- One of eight air cylinders in a pipette's pump; 32,000 a year. One motor drives all the pistons, so the channels must match.
- Datum: the underside of a steel plate that closes the cylinder's mouth. Depths are below it.
- Piston: 3.5 mm in diameter. Its end travels between 2.5 and 29 mm deep.
- Seal: a bought O-ring, 3.5 × 1 mm, at the mouth. It should drag little and must not shift when the piston reverses.
- The frame's floor lies at 3.6 mm, with a 5.9 mm hole for the cylinder. A gasket on it, 0.85 mm thick when squeezed, pushes the cylinder up.
- Neighbouring cylinders are 6.89 mm away, centre to centre.
- At the lower end a steel tube, 1.5 mm outside and 1 mm inside, enters by 3.5 mm and must be airtight.
- Mould core pins may not exceed 12 diameters. Room temperature, air only.

The piston's diameter meters the volume, so the bore only has to clear it. That allows a drafted bore, 3.7 mm at the bottom and 4.2 mm at the top, from a core about 8 diameters long. Its floor lies at 29.8 mm, 0.8 mm beyond the piston's lowest point.

The seal's seat is what must match between channels. It is bored to 5.25 mm after moulding, which leaves 0.875 mm for the 1 mm cord: a light squeeze of 12.5%. The squeezed cord spreads to about 1 / 0.875 = 1.14 mm, so a seat 1.1 mm deep holds it still under the plate.

The head is 6.8 mm across, which just fits beside its neighbours, and 2.75 mm thick to fill the space above the gasket. The body tapers from 5.8 to 5.5 mm, so the wall stays between 0.8 and 0.9 mm. A 1.6 mm socket leaves a thin film for bonding the tube.

Glass-filled PPS moulds accurately and takes up almost no moisture, so the seat keeps its size.

The model, in OpenSCAD:

```openscad
// Cylinder. Its mouth is at z = 0, with the bored seat of the piston's O-ring, which fills its depth and so can't shuttle.

$fn = 96;

TUBE = 1.5;
AIRWAY = 1;
SOCKET_L = 3.5;
PISTON = 3.5;
CYLINDER_L = 34.2;
CYLINDER_D = 5.8;
CYLINDER_HEAD = 6.8;
CYLINDER_HEAD_H = 2.75;
SEAT = 5.25;
SEAT_H = 1.1;

// A round solid about Z from corners [diameter, z].
module turned(profile) {
    rotate_extrude()
        polygon([for (p = profile) [p[0] / 2, p[1]]]);
}

bored = true;

floor = SOCKET_L + 0.9 - CYLINDER_L;
mouth = bored ? SEAT : SEAT - 0.3;

turned([
    [mouth, 0],
    [CYLINDER_HEAD, 0],
    [CYLINDER_HEAD, -CYLINDER_HEAD_H],
    [CYLINDER_D, -CYLINDER_HEAD_H],
    [CYLINDER_D - 0.3, -CYLINDER_L],
    // Socket for a bonded tube, from its mouth to the airway.
    [TUBE + 0.1, -CYLINDER_L],
    [TUBE + 0.1, SOCKET_L - CYLINDER_L],
    [AIRWAY, SOCKET_L - CYLINDER_L],
    [AIRWAY, floor],
    [PISTON + 0.2, floor],
    [PISTON + 0.72, -SEAT_H],
    [mouth, -SEAT_H]
]);
```
